We need the last segment of a prosthetic finger, 160 a year. It closes when a line pulls on it and is opened by a very light spring of about 4 N mm. All positions are from the joint pin.

- The segment before it is a 14 mm tube ending in an 11.8 mm ball with flats 11 apart, on a 3 mm cross pin. Its shoulder is 4 mm behind the pin.
- Range 0 to 90° toward the palm, with a metal stop when straight.
- A 0.8 mm braided line arrives 4 mm to the palm side of the axis. It has to be anchored here, with its knot reachable from outside, and can pull 325 N.
- The spring's leg presses on the inside of the back wall.
- The finger may end up to 23 mm ahead of the pin.
- 50 N pushes on the end of the open finger.
- Touches people and furniture; bright finish; -10 to 50 °C.

With only 4 N mm to lift it, the tip must be light, so it is a hollow shell of 7075-T6. It is turned from bar at both ends, notched on the mill, drilled in a jig, polished and anodised.

The rear has a 12 mm bore with two ears for the pin. The slot between them is 11.2 mm wide, so the flats before it pass with 0.2 mm of play as the joint bends. The tube's back butts on the shoulder when straight: 50 N × 20.7 mm on a lever of about 6.2 mm is some 170 N. The palm side is notched for 90°.

Ahead of the joint the body swells from 14 to 15.5 mm and ends in a full dome, 20.7 mm from the pin, with no edge to catch. A 2.5 mm vent lies on its axis.

The knot sits in a 3 mm blind hole in the dome, 4 mm palmward, in line with the incoming line, which passes through a 1.2 mm hole. About 1.7 mm of metal stays under the knot: 325/(π × 3 × 1.7) = 20 MPa in shear.

CAD program (FreeCAD, mm):

```python
"""Finger tip."""

import math
import FreeCAD as App
import Part
from FreeCAD import Vector

TUBE_D = 14
TUBE_BORE = 12
SIDE_PLAY = 0.2
SPIGOT_D = TUBE_BORE - SIDE_PLAY
SPIGOT_FLATS = 11  # which leave room for thick ears
EAR, EAR_H, EAR_R = 3.7, 3.5, 3  # the ears reach so far behind and above the pin
BUTT_Z = -3
NECK = 4
NOTCH_R, EAR_ROOM_R = TUBE_D / 2 + 0.05, SPIGOT_D / 2 + 0.05  # at 90 degrees the notch meets the tube before it, and the room between the ears just clears the neck behind that tube's ball
PIN_D = 3
SLEEVE_EASE = 0.2
TIP_D, TIP_CENTRE, TIP_SWELL = 15.5, 13, 5
TIP_BORE, TIP_BORE_END = 11, 13.5
TIP_END = TIP_CENTRE + TIP_D / 2
TIP_VENT_D, TIP_SEAT_D, TIP_SEAT_Y, TIP_SEAT_Z = 2.5, 3, 17, 4
TENDON_HOLE = 1.2


def drill(at, along, d, length, point=False):
    tool = Part.makeCylinder(d / 2, length, at, along)
    if point:
        tool = tool.fuse(Part.makeCone(d / 2, 0, d / 2 * tan(31), at + along * length, along))
    return tool


def tan(degrees):
    return math.tan(math.radians(degrees))


def socket(end):
    r = TUBE_BORE / 2
    return [(r, end), (r, SLEEVE_EASE - NECK), (r + SLEEVE_EASE, -NECK), (TUBE_D / 2, -NECK)]


def tip_section():
    """Half the section of the tip, from (radius, height) points."""
    r, vent, step = TIP_D / 2, TIP_VENT_D / 2, TIP_BORE_END - 0.5
    half = math.acos(vent / r) / 2
    start = Vector(r, TIP_CENTRE, 0)
    middle = Vector(r * math.cos(half), TIP_CENTRE + r * math.sin(half), 0)
    end = Vector(vent, TIP_CENTRE + math.sqrt(r * r - vent * vent), 0)
    points = [(vent, TIP_BORE_END + (TIP_BORE / 2 - vent) * tan(31)), (TIP_BORE / 2, TIP_BORE_END), (TIP_BORE / 2, step), *socket(step),
              (TUBE_D / 2, TIP_SWELL), (r, TIP_CENTRE - 1)]
    lines = Part.makePolygon([end, *[Vector(x, y, 0) for x, y in points], start])
    return Part.Face(Part.Wire([Part.Arc(start, middle, end).toShape(), *lines.Edges]))


def arch(r, half_width, z):
    """A face with straight sides towards -y and an arc of radius r about the pin's middle at its other end."""
    y = math.sqrt(r * r - half_width * half_width)
    right, left = Vector(half_width, y, z), Vector(-half_width, y, z)
    arc = Part.Arc(right, Vector(0, r, z), left).toShape()
    lines = Part.makePolygon([left, Vector(-half_width, -TUBE_D, z), Vector(half_width, -TUBE_D, z), right])
    return Part.Face(Part.Wire([arc, *lines.Edges]))


def ear_notch():
    """What the palm side of a tube loses above its ears."""
    return arch(NOTCH_R, NOTCH_R, EAR_H).extrude(Vector(0, 0, TUBE_D))


def ear_room():
    """Between the ears, for the spigot as the joint bends."""
    return arch(EAR_ROOM_R, (SPIGOT_FLATS + SIDE_PLAY) / 2, 0).extrude(Vector(0, 0, TUBE_D))


def ear_corner(reach, height, r):
    """What the ears lose at their rear corner, seen along the pin."""
    y, z = r - reach, height - r
    block = Part.makeBox(2 * TUBE_D, 2 * r, 2 * r, Vector(-TUBE_D, y - 2 * r, z))
    return block.cut(Part.makeCylinder(r, 2 * TUBE_D, Vector(-TUBE_D, y, z), Vector(1, 0, 0)))


def cut_ears(part):
    part = part.cut(ear_notch())
    part = part.cut(ear_room())
    part = part.cut(Part.makeBox(2 * TUBE_D, TUBE_D - EAR, TUBE_D - BUTT_Z, Vector(-TUBE_D, -TUBE_D, BUTT_Z)))
    part = part.cut(ear_corner(EAR, EAR_H, EAR_R))
    return part.cut(drill(Vector(-TUBE_D, 0, 0), Vector(1, 0, 0), PIN_D, 2 * TUBE_D))


tip = tip_section().revolve(Vector(0, 0, 0), Vector(0, 1, 0), 360)
tip = cut_ears(tip)
tip = tip.cut(drill(Vector(0, TIP_END, TIP_SEAT_Z), Vector(0, -1, 0), TIP_SEAT_D, TIP_END - TIP_SEAT_Y, point=True))  # seat of the tendon's knot
tip = tip.cut(drill(Vector(0, TIP_END, TIP_SEAT_Z), Vector(0, -1, 0), TENDON_HOLE, TIP_D / 2))

result = tip.removeSplitter()
Part.show(result)
```
